This is the bed of a motor-driven linear slide, 1,000 a year, with one dedicated tool of up to 5,000 euros allowed. Two steel rails, 479 long and 20 mm wide, lie 120 mm apart on it, each held by M5 screws every 60 mm; carriages pass 4.6 mm above the rails' underside, and each rail needs a straight edge. A 74 x 22 mm bearing block stands across the middle, its motor-side face 179 mm from mid-length, held by M6 screws at ±30 mm from above and ±15 mm from below, the lower ones 12 mm behind that face, and placed by a 4 mm pin 4.5 mm behind it, in line with one of them. It brings 3,500 N of thrust, 22 mm above its foot. A 150 mm wide plate closes each end with three M8 screws, 60 mm apart and 15 mm up, and 3 mm pins 71.5 mm out, 3.5 mm up, two at the motor end and one at the far end. The host frame has bolts at 30 mm pitch across the bed, anywhere along it.

Fixings at 30 mm steps, anywhere along the length, call for continuous T-slots, and at this volume a die costs about 5 euros a piece in the first year. The section is 150 x 30 mm in 6063-T6, which extrudes well into 2.2 mm webs. Its top slots fall under both rails and the block's outer screws. The core holes come out at 6.8 mm, ready for M8 taps.

A rib behind each rail rises 3.5 mm above the rail seat, 1.1 mm below the carriages. Its side is milled to a straight shoulder, flat for 3.1 mm up to the rib's rounded edge. The hollows beside the centre slot have a 7.5 mm deck, of which 7 mm remains under the bearing block for the screws from below; 10.5 mm holes in the underside let their heads in.

The bar is sawn a little over its finished 480 mm. Rail seats, shoulders, ends and block seat are milled in one set-up, so rails and block stand on one level. It is then anodised.

The model, in CadQuery:

```python
"""Base."""

import math
import cadquery as cq

TAP_DRILL = {3: 2.5, 4: 3.3, 5: 4.2, 6: 5, 8: 6.8}
CLEARANCE = {3: 3.4, 5: 5.5, 6: 6.6, 8: 9}
BASE_L, BASE_W, BASE_H = 480, 150, 30
CELL, CELLS = 30, 5
SLOT_OPEN = 8.2
SLOT_LIP, SLOT_W, SLOT_SIDE, SLOT_DEEP = 3, 16.5, 2.2, 9
WEB, VOID_WALL = 2.2, 5  # diagonal webs, and the wall over the hollows between cells
DECK = 7.5  # the wall over the two middle hollows, to which the fixed block is bolted
BASE_CORNER, SLOT_CORNER = 1.5, 0.5
SEAT_DEEP, SEAT_W = 0.5, 21  # both rails and the fixed block stand on one milled level
SEAT_Z = BASE_H - SEAT_DEEP
RIB_H, RIB_W, RIB_STOCK = 3.5, 5, 0.5  # a rib behind each rail, 3.5 high from the rail seat, its side milled to a datum shoulder
RAIL_W = 20
RAIL_SPAN = 4 * CELL
AXIS_Z = SEAT_Z + 22
PLATE_SCREW = (8, 20)
PLATE_THREAD = 20
PLATE_DOWEL, PLATE_DOWEL_IN, PLATE_DOWEL_HOLE = (3, 10), 3.5, 6  # in the lower corners of the base
BLOCK_W = 74
BLOCK_T = 22
BLOCK_X = -179  # its face toward the motor
BLOCK_SEAT, BLOCK_SEAT_CORNER = (BLOCK_T + 2, BLOCK_W + 8), 5  # milled with the rail seats
FOOT_SCREW, FOOT_SCREW_IN, FOOT_ACCESS = (6, 16), 12, 10.5  # two of the four come up through the base's deck, 12 behind the block's motor-side face
BLOCK_DOWEL = (4, 10)
BLOCK_DOWEL_IN = 4.5
RIB_YS = [(side * RAIL_SPAN + RAIL_W) / 2 for side in (-1, 1)]


def grid(step_x, step_y, count_x=2, count_y=2, centre=(0, 0)):
    return [(centre[0] + step_x * (i - (count_x - 1) / 2), centre[1] + step_y * (j - (count_y - 1) / 2)) for j in range(count_y) for i in range(count_x)]


def on_axis(x, way=1):
    """On the line of thrust at x, 22 above the block's seat, with z along +x (way 1) or -x (way -1) and y up."""
    return cq.Workplane(cq.Plane((x, 0, AXIS_Z), (0, way, 0), (way, 0, 0)))


PLATE_SCREW_SPOTS = grid(2 * CELL, 0, 3, 1, (0, BASE_H / 2 - AXIS_Z))
PLATE_HOLE_SPOT, PLATE_SLOT_SPOT = grid(BASE_W - 2 * PLATE_DOWEL_IN, 0, 2, 1, (0, PLATE_DOWEL_IN - AXIS_Z))
PLATE_DOWEL_SPOTS = {-1: [PLATE_HOLE_SPOT, PLATE_SLOT_SPOT], 1: [PLATE_SLOT_SPOT]}  # at the motor end and at the far end
FOOT_SCREW_YS = (-CELL / 2, CELL / 2)
FOOT_SCREW_SPOTS = [(BLOCK_X + FOOT_SCREW_IN, y) for y in FOOT_SCREW_YS]
BLOCK_DOWEL_SPOT = (BLOCK_X + BLOCK_DOWEL_IN, FOOT_SCREW_YS[1])


def base_section():
    """The extruded section: x across the base, y up from its underside."""
    half, shoulder = CELL / 2, SLOT_LIP + SLOT_SIDE
    floor = SLOT_W / 2 - (SLOT_DEEP - shoulder)
    side = [(SLOT_OPEN / 2, 0), (SLOT_OPEN / 2, SLOT_LIP), (SLOT_W / 2, SLOT_LIP), (SLOT_W / 2, shoulder), (floor, SLOT_DEEP)]
    core = half - SLOT_DEEP
    void_side = 2 * core - floor - WEB * math.sqrt(2)
    end = cq.Workplane("YZ", origin=(-BASE_L / 2, 0, 0))

    slot = end.polyline(side + [(-x, y) for x, y in reversed(side)]).close().extrude(BASE_L)
    voids = (
        end.pushPoints(grid(CELL, 0, CELLS - 1, 1, (0, half)))
        .rect(CELL - 2 * core, BASE_H - 2 * VOID_WALL)
        .extrude(BASE_L)
        .edges("|X")
        .chamfer(half - VOID_WALL - void_side)
    )
    decks = (
        end.pushPoints([(x, BASE_H - DECK / 2) for x in FOOT_SCREW_YS])
        .rect(CELL - 2 * core, DECK)
        .extrude(BASE_L)
    )
    ribs = (
        end.pushPoints([(x + (RIB_W - RIB_STOCK) / 2, BASE_H) for x in RIB_YS])
        .rect(RIB_W + RIB_STOCK, 2 * (RIB_H - SEAT_DEEP))
        .extrude(BASE_L)
    )
    section = (
        end.pushPoints([(0, half)])
        .rect(BASE_W, BASE_H)
        .extrude(BASE_L)
        .cut(voids)
        .union(decks)
        .union(ribs)
    )

    places = [(BASE_W / 2, half, 90), (-BASE_W / 2, half, -90)]
    for x, _ in grid(CELL, 0, CELLS, 1):
        places += [(x, 0, 0), (x, BASE_H, 180)]
    for x, y, angle in places:
        section = section.cut(slot.rotate((0, 0, 0), (1, 0, 0), angle).translate((0, x, y)))

    def outer(edge):
        """Whether the edge is a corner of the base or the top of a rib."""
        c = edge.Center()
        return c.z > BASE_H + 1 or (abs(c.y) > BASE_W / 2 - 0.1 and abs(c.z - half) > half - 0.1)

    section = section.edges("|X").filter(lambda e: not outer(e)).fillet(SLOT_CORNER)
    section = section.edges("|X").filter(outer).fillet(BASE_CORNER)
    cores = end.pushPoints(grid(CELL, 0, CELLS, 1, (0, half))).circle(TAP_DRILL[PLATE_SCREW[0]] / 2).extrude(BASE_L)
    return section.cut(cores)


base = base_section()

# rail seats and their datum shoulders
base = base.cut(
    cq.Workplane("XY", origin=(0, 0, SEAT_Z))
    .pushPoints([(0, y - SEAT_W / 2) for y in RIB_YS])
    .rect(BASE_L, SEAT_W)
    .extrude(RIB_H)
)

# seat of the fixed block
base = base.cut(
    cq.Workplane("XY", origin=(BLOCK_X + BLOCK_T / 2, 0, SEAT_Z))
    .rect(*BLOCK_SEAT)
    .extrude(SEAT_DEEP)
    .edges("|Z")
    .fillet(BLOCK_SEAT_CORNER)
)

for way in (-1, 1):
    face = on_axis(way * BASE_L / 2, way)
    base = base.cut(face.pushPoints(PLATE_SCREW_SPOTS).circle(PLATE_SCREW[0] / 2).extrude(-PLATE_THREAD))
    base = base.cut(face.pushPoints(PLATE_DOWEL_SPOTS[way]).circle(PLATE_DOWEL[0] / 2).extrude(-PLATE_DOWEL_HOLE))

base = base.cut(
    cq.Workplane("XY", origin=(0, 0, BASE_H))
    .pushPoints([BLOCK_DOWEL_SPOT])
    .circle(BLOCK_DOWEL[0] / 2)
    .extrude(-BASE_H / 2)
)
foot = cq.Workplane("XY").pushPoints(FOOT_SCREW_SPOTS)
base = base.cut(foot.circle(CLEARANCE[FOOT_SCREW[0]] / 2).extrude(BASE_H))
base = base.cut(
    cq.Workplane("XY")
    .pushPoints(FOOT_SCREW_SPOTS)
    .circle(FOOT_ACCESS / 2)
    .extrude(BASE_H / 2)
)

result = base
```
